Housing, cylinder and mounting of an air gripper. Datum: centre of the rear end, z forward, x across the broad face.

- Two opposed pistons, 24.9 mm, on z. Their 25 mm seals run from z = 13.7 to 37.2.
- Air, 0.6 MPa, enters between them at z = 22.5 to 25.5 (M5). An M5 breather serves z = 10.
- Two 12 mm thick jaws swing in the xz plane on 4.97 mm pins at x = ±12.5, z = 55.5; 172 N each.
- A piston crossbar, 47.5 x 11.6 mm, works above z = 40.3.
- Rear cap flange 25.9 mm, z = 3 to 4.2, backed by a 26 x 1.2 mm retaining ring. A 26 mm spigot enters 1.5 mm.
- M6 pairs: rear (20, 11) and (-20, -11); broad faces x = ±18, z = 30, also passing M5 bolts; one narrow face y = ±11, z = 36.5.
- Slide-in switches, 6.2 x 5 mm, in both narrow faces.
- 2,000 a year.

The switch channels run straight from the rear end to the jaw slot, so I extrude the section in 6063-T6 and saw it to 60 mm. Each has a 5.4 mm mouth and a 6.4 mm chamber, which keeps the switch on the floor, close to the bore.

The section is 52 x 33.6 mm. The cylinder wall is 3.5 mm beside the channels and about 2.5 mm beside the broad-face threads, where the hoop stress is only 0.6 x 12.5 / 2.5 = 3 MPa. The mounting threads set the walls, not the pressure.

A 12.1 mm slot, milled down to z = 38.5, guides the jaws sideways and clears the crossbar. Its cheeks hold both ends of each pivot pin. An M5 thread in one cheek reaches each pin's axis, for a locking screw.

The broad-face threads open into the channels, and their 5.1 mm cores pass M5 bolts. Both air passages sit 9 mm off centre, clear of the channels. Hard anodising gives the seals a wear-resistant bore, and 30° cones lead them in.

The model, in build123d:

```python
"""Body."""

from math import radians, tan
from build123d import *

BODY_W = 52
BODY_T = 33.6
BODY_H = 60
BODY_CORNER_R = 0.5
BODY_TOP_CHAMFER = 0.7
SLOT_W = 12.1
SLOT_FLOOR = 38.5
BORE_D = 25  # H8 once anodised
RELIEF_D = 26
SLOT_CHAMFER = 0.3  # leads the pistons and the jaws in
LEAD_IN_ANGLE = 30  # cones that lead the seals into the bore
RECESS_D = 26  # locating recess 26 H9, 1.5 deep, which runs on as the cap's seat
RECESS_CHAMFER = 0.5  # leads the cap, its ring and the machine's spigot in
GROOVE_MOUTH = 5.4
GROOVE_W = 6.4  # takes a slide-in position switch, 6.2 wide and up to 5 high
GROOVE_H = 5.2  # the lips keep the switch on the floor, next to the magnet in the rear piston
GROOVE_DEPTH = 10
GROOVE_R = 0.2
HOLE_CHAMFER = 0.2
MOUNT_D = 6
MOUNT_CORE = 5.1  # passes an M5 through bolt
MOUNT_DEPTH = 12  # of full thread, for the longest bolt
MOUNT_Y = 11
FACE_MOUNT_X = 18
FACE_MOUNT_Z = 30
SIDE_MOUNT_Z = 36.5
SIDE_MOUNT_DEPTH = 10  # of full thread
REAR_MOUNT_X = 20
TAP_LEAD = 2  # tapped beyond the full thread, so that the longest bolt clamps before it meets the run-out
TAP_RUNOUT = 4  # drilled beyond the full thread of a blind hole
M5_D = 5
M5_PITCH = 0.8
M5_CORE = 4.2
PORT_Z = 23.5
VENT_Z = 10
PORT_Y = 9
PORT_DEPTH = 5.5
PORT_CORE_DEPTH = 7
PASSAGE_D = 2
PASSAGE_DEPTH = 19
PIVOT_X = 12.5
PIVOT_Z = 55.5
PIVOT_D = 5
RING_Z = 1.8
RING_T = 1.2
RING_GROOVE_D = 27.2
RING_GROOVE_W = 1.3
CAP_FLANGE_T = 1.2
CAP_END_PLAY = 0.2  # room to seat the ring; the gripper's opening spring presses the cap back against it
ON_FLOOR = (Align.CENTER, Align.CENTER, Align.MIN)
HANGING = (Align.CENTER, Align.CENTER, Align.MAX)
LEAD_IN = (RELIEF_D - BORE_D) / 2 / tan(radians(LEAD_IN_ANGLE))
CAP_Z = RING_Z + RING_T
CAP_SEAT_Z = CAP_Z + CAP_FLANGE_T + CAP_END_PLAY
FACE_TAP_DEPTH = (BODY_T - GROOVE_W) / 2 + TAP_LEAD  # tapped through into the switch groove
SET_SCREW_DEPTH = BODY_W / 2 - PIVOT_X  # tapped as far as the pin's axis
SET_SCREW_CORE_DEPTH = SET_SCREW_DEPTH + 2 * M5_PITCH
REAR_MOUNTS = [(s * REAR_MOUNT_X, s * MOUNT_Y) for s in (1, -1)]


def drilled(d, depth):
    """A drilled hole with its 118 degree point, from z = 0 down."""
    with BuildPart(mode=Mode.PRIVATE) as hole:
        with BuildSketch(Plane.XZ):
            Polygon((0, 0), (0, -depth - 0.3 * d), (d / 2, -depth), (d / 2, 0), align=None)
        revolve(axis=Axis.Z)
    return hole.part


def chamfered(d, depth, lead=HOLE_CHAMFER):
    """A thread or a reamed seat with a chamfered mouth, from z = 0 down."""
    with BuildPart(mode=Mode.PRIVATE) as hole:
        with BuildSketch(Plane.XZ):
            Polygon((0, 0), (0, -depth), (d / 2, -depth), (d / 2, -lead), (d / 2 + lead, 0), align=None)
        revolve(axis=Axis.Z)
    return hole.part


def annulus(inner, outer, z, width):
    """A plain ring about the z axis, from z up: the room of a turned groove."""
    with BuildPart(mode=Mode.PRIVATE) as ring:
        with BuildSketch(Plane.XY.offset(z)):
            Circle(outer / 2)
            Circle(inner / 2, mode=Mode.SUBTRACT)
        extrude(amount=width)
    return ring.part


def body_section():
    """The extruded profile, with a switch groove in each narrow face."""
    with BuildSketch(mode=Mode.PRIVATE) as section:
        RectangleRounded(BODY_W, BODY_T, BODY_CORNER_R)
        with PolarLocations(BODY_W / 2 - GROOVE_DEPTH, 2):
            Rectangle(GROOVE_DEPTH, GROOVE_MOUTH, align=(Align.MIN, Align.CENTER), mode=Mode.SUBTRACT)
            Rectangle(GROOVE_H, GROOVE_W, align=(Align.MIN, Align.CENTER), mode=Mode.SUBTRACT)
        fillet([v for v in section.vertices() if abs(v.Y) < GROOVE_W], GROOVE_R)
    return section.sketch


rear = Plane((0, 0, 0), x_dir=(1, 0, 0), z_dir=(0, 0, -1))
front = Plane((0, -BODY_T / 2, 0), x_dir=(1, 0, 0), z_dir=(0, -1, 0))
back = Plane((0, BODY_T / 2, 0), x_dir=(-1, 0, 0), z_dir=(0, 1, 0))
right = Plane((BODY_W / 2, 0, 0), x_dir=(0, 1, 0), z_dir=(1, 0, 0))
left = Plane((-BODY_W / 2, 0, 0), x_dir=(0, -1, 0), z_dir=(-1, 0, 0))
with BuildPart() as body:
    extrude(body_section(), amount=BODY_H)

    # Chamfers along the broad faces, and the jaw slot with its lead-in
    with Locations(*[Location((0, s * BODY_T / 2, BODY_H), (45, 0, 0)) for s in (1, -1)]):
        Box(BODY_W, BODY_TOP_CHAMFER * 2**0.5, BODY_TOP_CHAMFER * 2**0.5, mode=Mode.SUBTRACT)
    with Locations((0, 0, SLOT_FLOOR)):
        Box(BODY_W, SLOT_W, BODY_H, align=ON_FLOOR, mode=Mode.SUBTRACT)
    with Locations(*[Location((0, s * SLOT_W / 2, BODY_H), (45, 0, 0)) for s in (1, -1)]):
        Box(BODY_W, SLOT_CHAMFER * 2**0.5, SLOT_CHAMFER * 2**0.5, mode=Mode.SUBTRACT)

    # Cap seat, cylinder bore, relief between the cheeks and ring groove
    with BuildSketch(Plane.XZ):
        Polygon((0, 0), (RECESS_D / 2 + RECESS_CHAMFER, 0), (RECESS_D / 2, RECESS_CHAMFER),
                (RECESS_D / 2, CAP_SEAT_Z), (BORE_D / 2, CAP_SEAT_Z + LEAD_IN),
                (BORE_D / 2, SLOT_FLOOR - LEAD_IN), (RELIEF_D / 2, SLOT_FLOOR),
                (RELIEF_D / 2, BODY_H - SLOT_CHAMFER), (RELIEF_D / 2 + SLOT_CHAMFER, BODY_H),
                (0, BODY_H), align=None)
    revolve(axis=Axis.Z, mode=Mode.SUBTRACT)
    add(annulus(BORE_D, RING_GROOVE_D, RING_Z, RING_GROOVE_W), mode=Mode.SUBTRACT)

    # Broad faces: pivot holes and mounting threads
    with Locations(front, back):
        with Locations((PIVOT_X, PIVOT_Z), (-PIVOT_X, PIVOT_Z)):
            add(chamfered(PIVOT_D, BODY_T / 2), mode=Mode.SUBTRACT)
        with Locations((FACE_MOUNT_X, FACE_MOUNT_Z), (-FACE_MOUNT_X, FACE_MOUNT_Z)):
            add(chamfered(MOUNT_D, FACE_TAP_DEPTH), mode=Mode.SUBTRACT)
            Cylinder(MOUNT_CORE / 2, BODY_T / 2, align=HANGING, mode=Mode.SUBTRACT)

    # Mounting threads of the rear end and of one narrow face
    with Locations(rear), Locations(*[(x, -y) for x, y in REAR_MOUNTS]):
        add(chamfered(MOUNT_D, MOUNT_DEPTH + TAP_LEAD), mode=Mode.SUBTRACT)
        add(drilled(MOUNT_CORE, MOUNT_DEPTH + TAP_RUNOUT), mode=Mode.SUBTRACT)
    with Locations(right), Locations((MOUNT_Y, SIDE_MOUNT_Z), (-MOUNT_Y, SIDE_MOUNT_Z)):
        add(chamfered(MOUNT_D, SIDE_MOUNT_DEPTH + TAP_LEAD), mode=Mode.SUBTRACT)
        add(drilled(MOUNT_CORE, SIDE_MOUNT_DEPTH + TAP_RUNOUT), mode=Mode.SUBTRACT)

    # Set screw threads in the cheek on the -y side
    with Locations(right.location * Pos(-MOUNT_Y, PIVOT_Z), left.location * Pos(MOUNT_Y, PIVOT_Z)):
        add(chamfered(M5_D, SET_SCREW_DEPTH), mode=Mode.SUBTRACT)
        add(drilled(M5_CORE, SET_SCREW_CORE_DEPTH), mode=Mode.SUBTRACT)

    # Air port and vent port M5 x 0.8, each with its passage to the bore
    with Locations(left), Locations((-PORT_Y, PORT_Z), (-PORT_Y, VENT_Z)):
        add(chamfered(M5_D, PORT_DEPTH), mode=Mode.SUBTRACT)
        add(drilled(M5_CORE, PORT_CORE_DEPTH), mode=Mode.SUBTRACT)
        add(drilled(PASSAGE_D, PASSAGE_DEPTH), mode=Mode.SUBTRACT)

result = body.part
```
